This is the body of a bench eyelet press: it holds a lower die under a ram and takes up to 5 kN between them. With heights from the bench and distances from the ram's axis, it guides the 13.94 mm ram; seats its return spring (20 mm across, 54 mm free) at 124 mm and stops the ram's 26 mm cross pin at 162 mm; carries the lever's 15.8 mm hub on an 8 mm m6 pin, 22.5 mm in front and 202 mm up, and stops the lever when it is raised 33° from its rest on the ram; takes the die's 11.9 x 12 mm shank, shoulder at 17 mm, with an M8 screw against it; and holds an M5 screw at 171 mm that keys the ram and an M6 x 40 stop screw 33 mm behind, nut at 179 mm. Cloth must reach in 70 mm, the bench gives 220 x 90 mm and M6 bolts, and 4,000 a year go to damp workshops.

Guides, fork, column and base in one piece suit a sand casting, and at 4,000 a year a pattern is justified. I use grey iron, painted, parted on the centre plane with 1.5° of draft.

The load tries to open the C. The throat, 82 mm deep, is therefore edged with a flange 30 mm wide and 8 mm thick, backed by a 16 mm web with sunk panels. Both widen toward the foot. Without that widening, 5 kN at 105 mm gives about 60 MPa at the throat's edge.

The two guides are bored 14 mm in one pass, so they line up. The window between them leaves 38 mm of height, into which the spring is squeezed from the side. The bar above this window is thin and needs a proof pull.

A 16 mm slot leaves two ears of 8.5 mm for the pivot pin. The base is 192 x 76 mm with 6.6 mm holes at opposite corners. The table, the underside and the stop screw's boss carry stock for milling.

The part in build123d (millimetres):

```python
"""Frame."""

from functools import cache
from math import radians, tan
from build123d import *

UP = (Align.CENTER, Align.CENTER, Align.MIN)
DOWN = (Align.CENTER, Align.CENTER, Align.MAX)
SIDE = Rot(90, 0, 0)  # turns +z into -y
DRAFT = 1.5
BASE_FRONT, BASE_REAR, BASE_W, BASE_H, BASE_R = -42, 150, 76, 19, 9
TABLE_Z, TABLE_END, TABLE_RUNOUT = 17, 27, 2
TABLE_EDGE, EDGE_CUTTER = 1, 9  # chamfer round the table, and the cutter's size at the table's level
BASE_STOCK, TOP_STOCK = 3, 2
BOLT_D, BOLTS = 6.6, [(BASE_FRONT + 10, 29), (BASE_REAR - 10, -29)]  # for M6 bench bolts
SPOT_D = 14  # seat for the rear bolt's washer, level with the table
SOCKET_D, SOCKET_MOUTH = 12, 13  # for the usual 11.9 mm lower die shank
SET_D = 8
SET_Z = 10.5
WEB_T, FLANGE_W, FLANGE_T, PANEL_DEPTH = 16, 30, 8, 3
FLARE, FLARE_ANGLE = Plane((45, 0, 150)).rotated((0, 30, 0)), 4.5  # from here the column thickens toward its foot
THROAT_X, THROAT_Z, THROAT_R, ROOT_Z = 82, 103, 52, 8  # web and flange stand in the base from ROOT_Z
FLANGE = [(4, THROAT_Z), (THROAT_X, THROAT_Z, THROAT_R), (THROAT_X, 40, 70), (THROAT_X - 7, ROOT_Z), (THROAT_X + FLANGE_T, ROOT_Z),
          (THROAT_X + FLANGE_T, THROAT_Z + FLANGE_T, THROAT_R + FLANGE_T), (4, THROAT_Z + FLANGE_T)]
WEB = [(-38, 106, 21), (85, 106, 55), (85, ROOT_Z), (148, ROOT_Z), (136, 40, 50), (123, 140, 122), (33, 171), (33, 176), (-38, 176)]
WINDOW = [(-21, 122, 6), (23, 122, 6), (23, 164, 3), (-21, 164, 3)]
PANEL = [(24, 134), (97, 106, 75), (96, 45, 3), (123, 45, 5), (111, 134, 92), (28, 157)]
GUIDE_D, LOWER_BOSS_D, LOWER_GUIDE, UPPER_GUIDE = 14, 34, (101, 124), (162, 178)
PIVOT_X = -22.5
PIVOT_Z = 202
PIVOT_D = 8
PIVOT_FIT = 0.01  # the m6 pin is so much over its size, and the ears are reamed so much under
FORK_W, FORK_FRONT, EAR_R = 33, -39, 11
SLOT_W, SLOT_R, LAND_Z = 16, 34, 200
SLOT_AT = [(PIVOT_X + 18.5, PIVOT_Z + 11.5), (FORK_FRONT + 2, LAND_Z + SLOT_R)]  # two arcs: the slot's floor, and the land that stops the lever
STOP_X, STOP_Z, STOP_BOSS_D, STOP_D = 33, 179, 17, 6
STOP_THREAD_L = 36
STOP_DRILL_L = 40
KEY_D = 5
KEY_Z = 171


def outline(corners):
    """A face from its corners: (x, y) or (x, y, radius)."""
    with BuildSketch() as face:
        Polygon(*[corner[:2] for corner in corners], align=None)
        for x, y, radius in [corner for corner in corners if len(corner) == 3]:
            fillet(face.vertices().sort_by_distance((x, y))[0], radius)
    return face.sketch


def walls(part):
    """The faces that lie along the pull."""
    return [face for face in part.faces() if abs(face.normal_at().Y) < 0.01]


def rim(part, way=(0, -1, 0)):
    """The edges round the side that faces that way."""
    edges = [edge for face in part.faces() if face.normal_at().dot(Vector(way)) > 0.85 for edge in face.edges()]
    return ShapeList(edge for edge in edges if edges.count(edge) == 1)


def slab(face, width, edge=0):
    """The near half of a cast wall: a side view, drafted from the parting, its edges rounded."""
    with BuildPart() as half:
        with BuildSketch(Plane.XZ):
            add(face)
        extrude(amount=width / 2, dir=(0, -1, 0))
        draft(walls(half), Plane.XZ, DRAFT)
        if edge:
            fillet(rim(half), edge)
    return half.part


def flared(face, width, edge):
    """A slab that thickens toward the column's foot."""
    with BuildPart() as half:
        with BuildSketch(FLARE):
            add(outline([(-150, 0), (-150, -width / 2), (0, -width / 2, 200), (200, -width / 2 - 200 * tan(radians(FLARE_ANGLE))), (200, 0)]))
        extrude(amount=200, both=True)
        add(slab(face, BASE_W), mode=Mode.INTERSECT)
        fillet([e for e in rim(half) if TABLE_Z < e.center().Z < KEY_Z], edge)
    return half.part


def blend(a, b, radius, behind=BASE_FRONT):
    """Two halves joined, with a fillet along their seam."""
    with BuildPart() as both:
        add(a)
        add(b)
        fillet([e for e in both.edges(Select.NEW) if e.center().Y < -0.1 and e.center().X > behind and e.center().Z > TABLE_Z], radius)
    return both.part


def recess(corners, width, depth):
    """The room of a panel that is sunk into the near side of a wall, with sloping, filleted sides."""
    with BuildPart() as room:
        with BuildSketch(Plane.XZ.offset(width / 2 + 0.5)):
            add(outline(corners))
        extrude(amount=depth + 0.5, dir=(0, 1, 0))
        draft(walls(room), Plane.XZ.offset(width / 2), -25)
        fillet(room.faces().sort_by(Axis.Y)[-1].edges(), depth / 2)
    return room.part


def boss(x, diameter, bottom, top, edge):
    """The near half of an upright round boss with drafted ends."""
    with BuildPart() as half:
        with Locations((x, 0, bottom)):
            Cylinder(diameter / 2, top - bottom, align=UP)
        split(bisect_by=Plane.XZ)
        draft(half.faces().filter_by(Axis.Z), Plane.XZ, DRAFT)
        fillet([e for e in half.edges() if e.center().Y < -1], edge)
    return half.part


@cache
def frame_casting():
    """The frame as it leaves the sand, with stock under the base, on the table and on the stop boss."""
    with BuildPart() as base:
        pad = BASE_H + TOP_STOCK
        add(slab(outline([(BASE_FRONT, -BASE_STOCK), (BASE_REAR, -BASE_STOCK), (BASE_REAR, BASE_H), (TABLE_END - 2, BASE_H, 4), (TABLE_END - 7, pad, 6), (BASE_FRONT, pad)]), BASE_W))
        fillet(rim(base).filter_by(Axis.Z), BASE_R)
        fillet([e for e in rim(base, (0, 0, 1)) if e.center().Y < -1], 1.5)
    with BuildPart() as head:  # fork and upper guide
        (low, high), rear, top = UPPER_GUIDE, PIVOT_X + EAR_R, PIVOT_Z + EAR_R
        add(slab(outline([(FORK_FRONT, low, 4), (FORK_W / 2, low), (FORK_W / 2, high), (rear, high, 1), (rear, top, EAR_R), (FORK_FRONT, top, 16)]), FORK_W))
        fillet(rim(head).sort_by(Axis.X)[-1], FORK_W / 2 - 0.5)
        fillet(rim(head), 2.5)
    with BuildPart() as panel:  # it runs out in the web
        add(recess(PANEL, WEB_T, PANEL_DEPTH).rotate(Axis(FLARE.origin - (0, WEB_T / 2, 0), FLARE.z_dir), -FLARE_ANGLE))
        split(bisect_by=Plane.XZ.offset(WEB_T / 2))
    web = flared(outline(WEB) - outline(WINDOW), WEB_T, 4)
    flange = flared(outline(FLANGE), FLANGE_W, 2.5)
    guide = boss(0, LOWER_BOSS_D, *LOWER_GUIDE, 2)
    with BuildPart() as frame:
        add(blend(web, flange, 3.5, behind=GUIDE_D / 2))
        add(blend(base.part, web, 8))
        add(blend(base.part, flange, 9))
        add(blend(web, guide, 2.5))
        add(blend(web, head.part, 2))
        add(blend(web, boss(STOP_X, STOP_BOSS_D, UPPER_GUIDE[0] - 2, STOP_Z + TOP_STOCK, 1), 2))
        add(panel.part, mode=Mode.SUBTRACT)
        mirror(about=Plane.XZ)
    return frame.part


def table_rim(offset):
    """The top of the table's chamfer in plan, moved outward by offset; the front follows the draft."""
    out = offset - TABLE_EDGE
    side, front, end = BASE_W / 2 + out, BASE_FRONT - out, TABLE_END - TABLE_EDGE - EDGE_CUTTER / 2
    corner = front + side * tan(radians(DRAFT))
    with BuildLine(mode=Mode.PRIVATE) as path:
        FilletPolyline((end, -side), (corner, -side), (front, 0), (corner, side), (end, side), radius=BASE_R + out)
    return path.wire()


with BuildPart() as frame:
    add(frame_casting())
    split(bisect_by=Plane.XY)
    with BuildSketch(Plane.XZ):  # table
        add(outline([(BASE_FRONT - 1, TABLE_Z), (TABLE_END, TABLE_Z, TABLE_RUNOUT), (TABLE_END, 2 * BASE_H), (BASE_FRONT - 1, 2 * BASE_H)]))
    extrude(amount=BASE_W, both=True, mode=Mode.SUBTRACT)
    with BuildSketch(Plane.XY.offset(TABLE_Z)):
        SlotArc(table_rim(EDGE_CUTTER / 2), EDGE_CUTTER)
    extrude(amount=-2 * TABLE_EDGE, taper=45, mode=Mode.SUBTRACT)
    with Locations((0, 0, TABLE_Z)):
        CounterSinkHole(SOCKET_D / 2, SOCKET_MOUTH / 2, TABLE_Z, 90)
    with BuildSketch(Plane.XZ), Locations(*SLOT_AT):  # slot between the ears
        Circle(SLOT_R)
    extrude(amount=SLOT_W / 2, both=True, mode=Mode.SUBTRACT)
    for place, diameter, depth in [
        (Pos(0, 0, UPPER_GUIDE[1]), GUIDE_D, UPPER_GUIDE[1] - LOWER_GUIDE[0]),
        *[(Pos(x, y, BASE_H), BOLT_D, BASE_H) for x, y in BOLTS],
        (Pos(*BOLTS[1], TABLE_Z + BASE_H), SPOT_D, BASE_H),
        (Pos(STOP_X, 0, STOP_Z + TOP_STOCK), STOP_BOSS_D + 1, TOP_STOCK),
        (Pos(STOP_X, 0, STOP_Z), STOP_D, STOP_THREAD_L),
        (Pos(STOP_X, 0, STOP_Z), STOP_D - 1, STOP_DRILL_L),
        (Pos(0, -BASE_W / 2, SET_Z) * SIDE, SET_D, BASE_W / 2),
        (Pos(0, -FORK_W / 2, KEY_Z) * SIDE, KEY_D, FORK_W / 2),
        (Pos(PIVOT_X, -FORK_W / 2, PIVOT_Z) * SIDE, PIVOT_D - PIVOT_FIT, FORK_W),
    ]:
        with Locations(place):
            Cylinder(diameter / 2, depth, align=DOWN, mode=Mode.SUBTRACT)

result = frame.part
```
